Turned by thumb and finger, this screw sets the gap of locking pliers and then holds 1.3 kN of end thrust without creeping. Its front end bears on the round heel of a link, 4.76 mm thick and centred on the axis; with that contact as datum, a fixed M6 × 1 thread lies from 13.7 to 23.1 mm behind it, and the screw must travel 1.5 mm forward and 14 mm back from there, with its front in a barrel 7.5 mm wide inside. The whole tool may be 13 mm thick, works among oil and damp, and sells 200,000 a year.

Creep is settled by the thread itself: M6 × 1 has a lead angle of 3.4 degrees, below its friction angle, so thrust can't turn it. The thread carries 1,300 N on its stress area of 20 mm², or 65 MPa.

At this volume the screw is cold-headed from 23MnB4 wire, its thread and knurl are rolled, and it is heat-treated and nickel plated. The blank is 5.26 mm, within the 6g pitch diameter, with room for the plating.

The tip is flat, 4.5 mm across, so the heel can roll on it without being pushed sideways. The thread runs from 2 to 28.8 mm. With the screw 14 mm back, 23.1 − 14 − 2 = 7.1 mm still engages.

The shank is 30.3 mm long and keeps the knob 5.7 mm clear of the fixed thread at the innermost setting. The knob is 10 mm across and 6 mm long, inside the tool's thickness, with a diamond knurl for oily fingers.

CAD program (CadQuery, mm):

```python
"""Adjusting screw."""

import cadquery as cq

THREAD_D, PITCH, SHANK_L, KNOB_D, KNOB_L, KNURLS, KNURL_DEPTH, KNURL_ANGLE = 6, 1, 30.3, 10, 6, 20, 0.4, 38
POINT_D, POINT_L = 4.5, 1.2
BLANK_D = 5.26  # pitch diameter within 6g (ISO 965: 5.21 to 5.32), also when it is plated
THREAD_FROM, THREAD_TO = POINT_L + 0.8, SHANK_L - 1.5 * PITCH


def screw_profile():
    """Half the screw as it is headed, before its thread is rolled."""
    point, shank, knob = POINT_D / 2, BLANK_D / 2, KNOB_D / 2
    return (
        cq.Workplane("XZ")
        .moveTo(0, 0)
        .lineTo(point - 0.2, 0)
        .tangentArcPoint((0.2, 0.2))
        .lineTo(point, POINT_L)
        .lineTo(shank, THREAD_FROM)
        .lineTo(shank, SHANK_L - 0.5)
        .tangentArcPoint((0.5, 0.5))
        .lineTo(knob - 0.9, SHANK_L)
        .tangentArcPoint((0.9, 0.9))
        .lineTo(knob, SHANK_L + KNOB_L - 1.3)
        .tangentArcPoint((-1.3, 1.3))
        .lineTo(0, SHANK_L + KNOB_L)
        .close()
    )


screw = screw_profile().revolve(360, (0, 0, 0), (0, 1, 0))
thread = (
    cq.Workplane("XY", origin=(0, 0, THREAD_FROM))
    .circle(THREAD_D / 2)
    .extrude(THREAD_TO - THREAD_FROM)
)
screw = screw.union(thread)

for angle in (KNURL_ANGLE, -KNURL_ANGLE):  # diamond knurl
    groove = (
        cq.Workplane("XY")
        .box(1, 1, KNOB_L + 1)
        .rotate((0, 0, 0), (0, 0, 1), 45)
        .rotate((0, 0, 0), (1, 0, 0), angle)
        .val()
    )
    grooves = (
        cq.Workplane("XY", origin=(0, 0, SHANK_L + KNOB_L / 2 - 0.2))
        .polarArray(KNOB_D / 2 + 0.7 - KNURL_DEPTH, 0, 360, KNURLS)
        .eachpoint(lambda loc: groove.moved(loc), True)
    )
    screw = screw.cut(grooves)

result = screw
```
